A gym bench's backrest turns on a hinge above a sloping beam, and a pair of these ears holds the hinge's fixed sleeve. Taking the hinge axis as datum, the beam's top face lies 60 mm below it and its bottom face 100 mm below; the beam is 80 mm wide with 5 mm corner radii. The sleeve is 22 mm outside and 97.4 mm long, centred on the beam, and the backrest's lugs swing past 50 mm either side of the beam's middle. The seat pad ends 27 mm ahead of the axis, and a lying user's body is 40 mm above it. Someone leaning back loads the hinge with up to 1.4 kN, shared by the pair. The bench stands indoors and meets sweat. We need 1,200 ears a year.

The ear has to lift a sleeve 60 mm above the beam without reaching the seat pad or the user. I laser-cut it from 5 mm S235 plate, weld it flat to the beam's side and powder-coat it with the frame.

It is 40 mm wide where it leaves the beam. Half of 1.4 kN acting 60 mm up gives 42 N·m there, about 32 MPa. Above that it tapers to a round head of 16 mm radius, which stays 24 mm below the lying user. The foot stops 5 mm short of the beam's lower face, where the beam's corner radius begins, so its lower edge still touches flat wall. The weld under that edge runs onto the radius, which falls back 1 mm in the first 3 mm, and the fillet has to fill that gap.

The hole is 22.3 mm, which gives the sleeve 0.3 mm of play before welding. With the ears outside an 80 mm beam, the sleeve stands 3.7 mm proud of each, enough for a fillet weld round it.

The model, in OpenSCAD:

```openscad
// Hinge ear.

$fn = 96;

RAIL = [40, 80, 2.5];
PLATE = 5;
CUT_PLAY = 0.3; // a laser-cut hole over what is welded in it
BEAM_TOP = RAIL[0] / 2;
HINGE_UP = 80;
HINGE_D = 22;
EAR_R = 16;
EAR_W = 40;

module ear() {
    linear_extrude(PLATE)
        difference() {
            union() {
                polygon([
                    [-EAR_W / 2, -HINGE_UP - BEAM_TOP + PLATE],
                    [EAR_W / 2, -HINGE_UP - BEAM_TOP + PLATE],
                    [EAR_W / 2, -EAR_W],
                    [EAR_R, 0],
                    [-EAR_R, 0],
                    [-EAR_W / 2, -EAR_W]
                ]);
                circle(r = EAR_R);
            }
            circle(d = HINGE_D + CUT_PLAY);
        }
}

ear();
```
